Front half of a one-hand radio remote for moving trailers, used in the rain. Heights are above the seam between the halves.

- Back half: outline 134 × 62 mm at the seam, with its ends bowed by 6 mm. A groove round its rim, from 0.9 to 2.4 mm in from the outside and 2 mm deep, holds a 1.5 mm sponge cord to be squeezed by a third.
- Circuit board: 100 × 52 mm, top face at 5. Four thread-forming 2.6 mm screws come through it from the back at ±45 and ±21 mm, with their tips at 10.3.
- Key mat: 80 × 46 mm, on the board, to be closed in from above at height 10. Its four 13.5 mm keys stand at ±28.5 and ±12.5, tops at 13.5, and must not be pressed when the remote lies face down.
- Printed film 99 × 47 × 0.5 mm on the face, and a lamp window 20 × 5.5 × 2 mm centred 12.5 mm below the middle.
- It will be dropped. 1,000 a year.

ABS is tough enough for a remote that gets dropped, and moulding gives the shell, bosses and seal edge together. The wall is 2 mm in the face, at the ends and along the seam, and about 1.6 mm in the long sides, where the outside is set in by 0.4 mm between the ends.

Solid from the ceiling up, the rim round the face would be 4 mm thick at the ends and 3.6 mm along the sides, and would sink as it cooled. So the room inside is carried up under the rim, starting 2 mm outside the recess, to height 12 at the ends and 11.6 along the sides. That leaves 2 mm above it. The step between the two heights lies 1.7 mm further out than the step on top, so that the wall isn't pinched there; between the two steps it is 2.4 mm. Along the sides the room under the rim is a groove 1.2 mm wide at its mouth and 0.4 mm at its top.

The key mat sets the heights. Its ceiling is at 10, so with the wall the face lies at 12. The rim rises 2 mm above that at the two ends, to 14, and 1.6 mm along the sides, to 13.6. The keys end at 13.5, which keeps them 0.5 mm below the ends, and it is on these that the remote lies when it is face down. The film sits in the same recess, out of the way of scuffs.

Round the seam a tongue 0.95 mm wide and 1 mm high goes into the back half's groove. It leaves 1 mm for the 1.5 mm cord, which is the third it needs.

Four 6 mm bosses come down to the board and clamp it as the screws are tightened. Their 2.1 mm holes run 0.9 mm into the face wall. The screws get about 5 mm of thread, and 1.1 mm of plastic stays closed above them.

Key holes have 0.3 mm of clearance all round.

The model, in CadQuery:

```python
"""Handset front."""

import cadquery as cq

FAR = 120  # a cut that runs right through
DRAFT = 1.5
BOARD_T = 1.6
HAND_WALL = 2
HAND_FRONT = ((0, 67, 31), (7, 66.7, 30.7), (14, 59, 27.5))  # height, half length and half width
HAND_BOW, HAND_CORNER = 6, 4
HAND_MIDDLE, HAND_STEP, HAND_BAND = 103, 0.4, 2.5
FACE_L, FACE_W, FACE_SUNK = 99, 47, 2
FACE_Z = HAND_FRONT[-1][0] - FACE_SUNK
KEY_GRID = (57, 25)
KEY_D = 13.5
GAUGE, GAUGE_Y = (20, 5.5), -12.5
HAND_SCREW = (90, 42)
HAND_BOSS_D = 6
HAND_PILOT = 2.1
TONGUE_W = 0.95
TONGUE_H = 1
HAND_BOARD_Z = 3.4


def corners(x, y):
    return [(a * x, b * y) for a in (1, -1) for b in (1, -1)]


HAND_HOLES = corners(HAND_SCREW[0] / 2, HAND_SCREW[1] / 2)
KEY_PLACES = corners(KEY_GRID[0] / 2, KEY_GRID[1] / 2)
HAND_CEILING = FACE_Z - HAND_WALL
HAND_BOARD_TOP = HAND_BOARD_Z + BOARD_T


def hand_outline(x, y, corner):
    outline = (
        cq.Workplane("XY")
        .moveTo(x - HAND_BOW, -y)
        .threePointArc((x, 0), (x - HAND_BOW, y))
        .lineTo(HAND_BOW - x, y)
        .threePointArc((-x, 0), (HAND_BOW - x, -y))
        .close()
        .val()
    )
    return outline.fillet2D(corner, outline.Vertices())


def hand_seam(inset):
    """The outline of the seam, so far in from the outside."""
    return hand_outline(HAND_FRONT[0][1] - inset, HAND_FRONT[0][2] - inset, HAND_CORNER - inset)


def seam_band(outer, inner, height):
    band = cq.Solid.extrudeLinear(hand_seam(outer), [hand_seam(inner)], cq.Vector(0, 0, height))
    return cq.Workplane(obj=band)


def hand_form(rows, wall):
    """A half of the handset with its open side on Z = 0 (wall 0), or the room inside it."""
    sections = []
    for k, (z, half_l, half_w) in enumerate(rows):
        outline = hand_outline(
            half_l - wall * (1, 1, 0.4)[k], half_w - wall * (1, 1, 0.7)[k], HAND_CORNER - wall
        )
        sections.append(outline.moved(cq.Location((0, 0, z - wall * (0, 0.4, 1)[k]))))
    return cq.Workplane(obj=cq.Solid.makeLoft(sections, True))


def hand_outside(rows):
    """The two ends and a band along the seam stand proud of the middle."""
    middle = hand_form(rows, HAND_STEP).faces(">Z").edges().fillet(1.5 - HAND_STEP)
    gap = (
        cq.Workplane("XY", origin=(0, 0, HAND_BAND))
        .rect(HAND_MIDDLE, FAR)
        .extrude(rows[-1][0], taper=-DRAFT)
    )
    return hand_form(rows, 0).faces(">Z").edges().fillet(1.5).cut(gap).union(middle)


def hand_front_room():
    """The room inside. Round the face it is carried up under the rim, which would sink if it were solid."""
    face = (  # the face, and the wall round its recess
        cq.Workplane("XY", origin=(0, 0, HAND_CEILING))
        .placeSketch(
            cq.Sketch()
            .rect(FACE_L + 0.6 + 2 * HAND_WALL, FACE_W + 0.6 + 2 * HAND_WALL)
            .vertices()
            .fillet(1.5 + HAND_WALL)
        )
        .extrude(2 * HAND_WALL, taper=-DRAFT)
    )
    rim = (  # the rim is lower between the ends
        cq.Workplane("XY", origin=(0, 0, FACE_Z - HAND_STEP))
        .rect(HAND_MIDDLE + 2 * HAND_WALL, FAR)
        .extrude(HAND_WALL)
    )
    return hand_form(HAND_FRONT, HAND_WALL).cut(face).cut(rim)


recess = (
    cq.Workplane("XY", origin=(0, 0, FACE_Z))
    .placeSketch(cq.Sketch().rect(FACE_L + 0.6, FACE_W + 0.6).vertices().fillet(1.5))
    .extrude(FACE_SUNK)
)
openings = (
    cq.Workplane("XY", origin=(0, 0, FACE_Z))
    .pushPoints(KEY_PLACES)
    .circle(KEY_D / 2 + 0.3)
    .pushPoints([(0, GAUGE_Y)])
    .slot2D(GAUGE[0] + 0.2, GAUGE[1] + 0.2)
    .extrude(-HAND_WALL)
)
boss = cq.Solid.makeCone(HAND_BOSS_D / 2 - 0.2, HAND_BOSS_D / 2, HAND_CEILING - HAND_BOARD_TOP)
bosses = (
    cq.Workplane("XY", origin=(0, 0, HAND_BOARD_TOP))
    .pushPoints(HAND_HOLES)
    .eachpoint(lambda loc: boss.moved(loc), True)
)
pilots = (
    cq.Workplane("XY", origin=(0, 0, HAND_BOARD_TOP))
    .pushPoints(HAND_HOLES)
    .circle(HAND_PILOT / 2)
    .extrude(HAND_CEILING - HAND_BOARD_TOP + 0.9)
)

result = (
    hand_outside(HAND_FRONT)
    .cut(hand_front_room())
    .union(seam_band(HAND_WALL - TONGUE_W, HAND_WALL, -TONGUE_H))
    .cut(recess)
    .cut(openings)
    .union(bosses)
    .cut(pilots)
)
```
